The lower half of a toy's solar panel case. It holds a circuit board, and hangs the panel on a hinged arm.

Datum: the seam with the upper frame; x runs aft, z up.
- Frame outline: 50.7 × 33.5 mm, x from -24.7 to 26. Its four pegs, 1.8 mm across, reach 2.4 mm below the seam at x -19.4, y ±7 and x 22, y ±11. Their spacing scatters by 0.15 mm.
- Board: 31.5 × 25.8 mm, centred at x -0.75, underside on the seam. Two foam pads, 5.5 × 7 × 1 mm, at x 7, y ±8.6 press it upward.
- Two terminal coils, 4.5 mm across, lie aft of the board at y ±6.4, z -0.95. Wires slide in from the sides at x 18.5.
- The arm's clip, 4.1 mm wide and 6.4 mm high, snaps on a 3.0 mm bar at x 1, z -4.3.
- 10 N from above.
- Closed by hand with under 50 N; 200,000 a year.

I make a dish 4.5 mm deep with 1.1 mm walls, moulded in ABS. The hinge bar lies across a channel along the underside, 4.6 mm wide, so its sides guide the clip. A window over the bar gives the clip room. It also lets the mould's core reach down to the bar's middle, so no slide is needed. On a 4.6 mm span, 10 N stresses the bar to about 4 MPa.

Four sockets take the frame's pegs. One is round and locates; the other three are slots that point at it, with 0.2 mm of travel each way, so the scatter can't jam the case. Ribs grip each peg with about 11 N, 44 N in all.

Two steps carry the pads 0.3 mm proud, so the closed case squeezes them and the board can't rattle. Behind the board a cross rib stops it and cradles both coils, which takes the side load of a tugged wire off their solder. Slots from each side lead the wires to the coils.

CAD program (CadQuery, mm):

```python
"""Panel tray."""

import math
import cadquery as cq

WALL = 1.1
DRAFT = 1
SIDES = (-1, 1)
PLAY, GRIP = 0.05, 0.1  # on the diameter: clearance in the bore, and interference on the ribs' lands
LAND_W = 0.25  # the width of a rib
SLOT_TRAVEL = 0.2  # each way, for a peg in a slotted socket; the distance between two moulded pegs scatters by 0.15
GRIP_L, RAMP_L = 0.9, 0.4  # the ribs bear on this much of a peg's straight part, behind their ramp
LEAD = 0.3  # lead-in chamfer
BAR_D = 3  # every bar that takes a C-clip
CLIP_GAP = 4.6  # between the cheeks that guide a clip
SLOT_DRAFT = 0.6
COIL_WIRE = 0.5
COIL_D = 4.5
COIL_R = (COIL_D - COIL_WIRE) / 2
MODULE_NOSE, MODULE_TAIL, MODULE_W = -24.7, 26, 33.5
NOSE_L, TAIL_R = 14, 10
TRAY_H, SKIRT_H, SKIRT_X = 4.5, 6, -5
PIVOT, PIVOT_WINDOW_L = (1, -4.3), 8.6  # the bar for the link's clip
CHANNEL_Z = -2.1
CHANNEL_HOLES = [(-11.2, 10.6), (9.8, 6), (19.8, 7.4)]  # place, length
TRAY_SLOT_X, TRAY_SLOT_L = -6.6, 19
TRAY_SLOTS = [(8.6, 3), (5.3, 1.5)]  # offset, width
MODULE_PEGS = [(-19.4, 7), (22, 11)]  # join frame and tray
MODULE_PEG_D, MODULE_PEG_L, MODULE_BOSS_D = 1.8, 2.4, 4.1
TERMINAL_SLOT_X, TERMINAL_SLOT_W, TERMINAL_SLOT_Y = 18.5, 2.2, 3.7
BOARD_X, BOARD_L, BOARD_W, BOARD_T = -0.75, 31.5, 25.8, 0.8
BOARD_END = BOARD_X + BOARD_L / 2
BOARD_RIB_X, BOARD_RIB_Y, SADDLE_X = -13.5, 14, BOARD_END + 0.8
TERMINAL_Y = 6.4
COIL_Z = BOARD_T + COIL_WIRE / 2 - COIL_R
PAD_L = 5.5
PAD_W = 7
PAD_T = 1
PAD_X, PAD_Y, PAD_SQUEEZE = 7, 8.6, 0.3  # place of the pads


def both_sides(points):
    return [(x, side * y) for x, y in points for side in SIDES]


def boat_plan(z, nose, widest, half, tail, corner):
    """An elliptical nose, straight sides and a square tail with round corners."""
    return (
        cq.Workplane(origin=(0, 0, z))
        .moveTo(widest, half)
        .ellipseArc(widest - nose, half, 90, 270)
        .lineTo(tail - corner, -half)
        .tangentArcPoint((corner, corner))
        .lineTo(tail, half - corner)
        .tangentArcPoint((-corner, corner))
        .close()
        .val()
    )


def socket(diameter, depth, mouth=LEAD):
    """The room of a socket that runs along +z from its chamfered mouth."""
    r = diameter / 2
    return (
        cq.Workplane("XZ")
        .polyline([(0, 0), (r + mouth, 0), (r, mouth), (r, depth), (0, depth)])
        .close()
        .revolve(360, (0, 0, 0), (0, 1, 0))
    )


def ribbed_socket(peg_d, depth, straight, mouth=LEAD):
    """The same with three ribs, which grip the last of a peg whose straight part goes in so far."""
    bore, crest, start = peg_d + PLAY, (peg_d - GRIP) / 2, straight - GRIP_L - RAMP_L
    base = cq.Workplane(origin=(0, 0, start))
    ribs = (
        base.polarArray(crest, 45, 360, 3)
        .rect(0.4, LAND_W)
        .extrude(depth)
        .cut(cq.Workplane(origin=(0, 0, start)).circle(crest).extrude(depth))
        .cut(cq.Workplane(obj=cq.Solid.makeCone(bore / 2 + 0.02, crest - 0.01, RAMP_L, cq.Vector(0, 0, start))))
    )
    return socket(bore, depth, mouth).cut(ribs)


def slotted_socket(peg_d, depth, straight, mouth=LEAD):
    """A socket in which the peg may stand off along x. One rib on each flank grips it, as hard as three do in a round one."""
    width, crest, start = peg_d + PLAY, (peg_d - GRIP) / 2, straight - GRIP_L - RAMP_L
    wide = width + 2 * mouth
    lead = (
        cq.Workplane()
        .slot2D(2 * SLOT_TRAVEL + wide, wide)
        .workplane(offset=mouth)
        .slot2D(2 * SLOT_TRAVEL + width, width)
        .loft()
    )
    rib = (
        cq.Workplane("YZ")
        .polyline([(width / 2 + 0.02, start), (width / 2 + 0.02, depth), (crest, depth), (crest, start + RAMP_L)])
        .close()
        .extrude(0.75 * LAND_W, both=True)
    )
    return (
        cq.Workplane()
        .slot2D(2 * SLOT_TRAVEL + width, width)
        .extrude(depth)
        .union(lead)
        .cut(rib)
        .cut(rib.mirror("XZ"))
    )


def socket_pattern(places, peg_d, peg_l, tip, mouth):
    """The sockets for a set of pegs, along +z. The first is round and locates; the others are slots that point at it, and take up the shrinkage."""
    sizes = (peg_d, peg_l + 0.3, peg_l - tip)
    (x0, y0), *others = places
    sockets = ribbed_socket(*sizes, mouth).translate((x0, y0, 0))
    slot = slotted_socket(*sizes, mouth)
    for x, y in others:
        angle = math.degrees(math.atan2(y - y0, x - x0))
        sockets = sockets.union(slot.rotate((0, 0, 0), (0, 0, 1), angle).translate((x, y, 0)))
    return sockets


def module_plan(z, inset=0):
    return boat_plan(
        z, MODULE_NOSE + inset, MODULE_NOSE + NOSE_L, MODULE_W / 2 - inset, MODULE_TAIL - inset, TAIL_R - inset
    )


def tray_body(inset=0):
    """The tray's dish with the channel along its underside; with inset, the room within it."""
    dish = cq.Solid.makeLoft([module_plan(inset, inset), module_plan(inset - TRAY_H, inset + 0.25)])
    body = cq.Workplane(obj=dish).faces("<Z").edges().fillet(1.8 - inset)
    channel = (
        cq.Workplane(origin=(0, 0, CHANNEL_Z + inset))
        .rect(3 * MODULE_TAIL, CLIP_GAP + 2 * inset)
        .extrude(-TRAY_H)
    )
    # two hollow steps that carry the pads
    growth = 2 * TRAY_H * math.tan(math.radians(DRAFT)) - 2 * (WALL - inset) + 0.4
    steps = (
        cq.Workplane(origin=(0, 0, PAD_SQUEEZE - PAD_T - WALL + inset - TRAY_H))
        .pushPoints(both_sides([(PAD_X, PAD_Y)]))
        .rect(PAD_L + growth, PAD_W + growth)
        .extrude(TRAY_H, taper=DRAFT)
    )
    return body.cut(channel).cut(steps)


bosses = both_sides(MODULE_PEGS)
skirt_end = TERMINAL_SLOT_X - TERMINAL_SLOT_W / 2 - 0.2
room = tray_body(WALL)
for x, y in bosses:
    boss = cq.Solid.makeCone(MODULE_BOSS_D / 2 + 0.1, MODULE_BOSS_D / 2, TRAY_H, cq.Vector(x, y, -TRAY_H))
    room = room.cut(cq.Workplane(obj=boss))
# a rib under each side edge of the board, near its front
room = room.cut(
    cq.Workplane().pushPoints(both_sides([(BOARD_RIB_X, BOARD_RIB_Y)])).rect(WALL, 6).extrude(-TRAY_H)
)

# a rib that stops the board and cradles both springs, and takes the side load off their solder
saddle = (
    cq.Workplane(origin=(SADDLE_X, 0, WALL - TRAY_H - 0.1))
    .rect(WALL, BOARD_W)
    .extrude(TRAY_H - WALL + BOARD_T - 0.1, taper=SLOT_DRAFT)
)
top = COIL_D / 2 + 0.1
bottom = top - COIL_D * math.tan(math.radians(DRAFT))
for side in SIDES:
    cradle = cq.Workplane("YZ", origin=(SADDLE_X, side * TERMINAL_Y, COIL_Z))
    coil = cradle.circle(COIL_D / 2 + 0.05).extrude(WALL, both=True)
    entry = (
        cq.Workplane("YZ", origin=(SADDLE_X, side * TERMINAL_Y, COIL_Z))
        .polyline([(-bottom, 0), (bottom, 0), (top, COIL_D), (-top, COIL_D)])
        .close()
        .extrude(WALL, both=True)
    )
    saddle = saddle.cut(coil.union(entry))
saddle = saddle.cut(
    cq.Workplane("YZ", origin=(SADDLE_X, 0, CHANNEL_Z + WALL / 2 - TRAY_H / 2))
    .rect(CLIP_GAP + WALL, TRAY_H)
    .extrude(WALL, both=True)
)

# skirts along the middle of each side
skirt = (
    cq.Workplane("XZ", origin=(0, MODULE_W / 2 - 0.3, 0))
    .polyline([(SKIRT_X - 7, -2.5), (SKIRT_X + 1, -SKIRT_H), (skirt_end - 0.2, -SKIRT_H), (skirt_end, -2.5)])
    .close()
    .extrude(1.4)
    .edges("|Y")
    .edges("<Z")
    .fillet(1)
)
tray = tray_body().union(skirt).union(skirt.mirror("XZ")).cut(room).union(saddle)

# cheeks and the bar for the link's clip
cheek_r = BAR_D / 2 + 0.6
chord = math.sqrt(cheek_r**2 - 0.5**2)
cheek = (
    cq.Workplane("XZ", origin=(PIVOT[0], -CLIP_GAP / 2, PIVOT[1]))
    .moveTo(-chord, 0.5)
    .threePointArc((0, -cheek_r), (chord, 0.5))
    .close()
    .extrude(WALL)
)
tray = tray.union(cheek).union(cheek.mirror("XZ"))

cut_h = -SKIRT_H - 2
tray = tray.cut(cq.Workplane(origin=(PIVOT[0], 0, 1)).rect(PIVOT_WINDOW_L, CLIP_GAP).extrude(cut_h))
for x, length in CHANNEL_HOLES:
    tray = tray.cut(cq.Workplane(origin=(x, 0, 1)).slot2D(length - 0.8, CLIP_GAP - 0.4).extrude(cut_h))
for y, width in TRAY_SLOTS:
    tray = tray.cut(
        cq.Workplane(origin=(0, 0, 1))
        .pushPoints(both_sides([(TRAY_SLOT_X, y)]))
        .slot2D(TRAY_SLOT_L, width)
        .extrude(cut_h)
    )
# the two slots through which a wire is slid into a spring
tray = tray.cut(
    cq.Workplane(origin=(0, 0, 1))
    .pushPoints(both_sides([(TERMINAL_SLOT_X, TERMINAL_SLOT_Y + MODULE_W / 4)]))
    .slot2D(MODULE_W / 2, TERMINAL_SLOT_W, 90)
    .extrude(cut_h)
)

bar = (
    cq.Workplane("XZ", origin=(PIVOT[0], 0, PIVOT[1]))
    .circle(BAR_D / 2)
    .extrude((CLIP_GAP + WALL) / 2, both=True)
)
sockets = socket_pattern(bosses, MODULE_PEG_D, MODULE_PEG_L, LEAD, 0.2).rotate((0, 0, 0), (1, 0, 0), 180)
result = tray.union(bar).cut(sockets)
```
